This part carries the detachable swinging handle of an elliptical trainer on the hub of its leg, a tube 68 mm in outside diameter whose axis crosses the part's own axis at 70 degrees. Measured along the part from that crossing, the handle tube (28.4 mm bore) starts at 46 mm, is held by M8 screws from one flank at 80 and 115 mm, and has a 6 mm cable hole at 140 mm that must stay open. Users push and pull with up to 300 N about 600 mm above the hub, and 40,000 are needed a year.

Two screws need deep threads and the hub end needs bending strength, so I use solid bar. At 28 mm it slides into the handle's 28.4 mm bore with little shake.

The highest moment is where the bar leaves the hub: 300 N x 0.6 m = 180 Nm. Over a section modulus of 2,155 mm³ that is 84 MPa, comfortable in S355 beside a weld.

The hub end is coped to a 68 mm diameter at the hub's angle, so the bar sits on it all round and the weld has no gap to fill. The far end stops at 135 mm, 2 mm short of the edge of the cable hole.

Both M8 threads run right through the bar. They enter from the flank, where a push or pull hardly bends the metal. The bar is sawn, coped and tapped before welding, then powder coated.

The model, in FreeCAD:

```python
"""Handle stub."""

from math import sqrt

import FreeCAD as App
import Part
from FreeCAD import Vector

LEG_HUB_TUBE = dict(type="tube", d=68, wall=8.5)  # its wall carries the handle's moment round to the leg
STUB_BAR = dict(type="round", d=28)
LEG_Z = 145
HANDLE_LINE = [Vector(0, 0, LEG_Z), Vector(-273, 292, 288)]
STUB_START, STUB_LONG, STUB_SCREWS = 15, 135, (80, 115)
SCREW_D = 8

along = (HANDLE_LINE[1] - HANDLE_LINE[0]).normalize()
STUB_AXLE = Vector(sqrt(1 - along.z**2), 0, along.z)  # the hub's axis as the stub sees it

# The saddle that seats on the leg's hub
hub = Part.makeCylinder(LEG_HUB_TUBE["d"] / 2, 100, STUB_AXLE * -50, STUB_AXLE)

# Threads at full diameter, right through the bar
screws = [
    Part.makeCylinder(SCREW_D / 2, 2 * STUB_BAR["d"], Vector(-STUB_BAR["d"], 0, z), Vector(1, 0, 0))
    for z in STUB_SCREWS
]

bar = Part.makeCylinder(STUB_BAR["d"] / 2, STUB_LONG - STUB_START, Vector(0, 0, STUB_START))
result = bar.cut([hub] + screws)
Part.show(result)
```
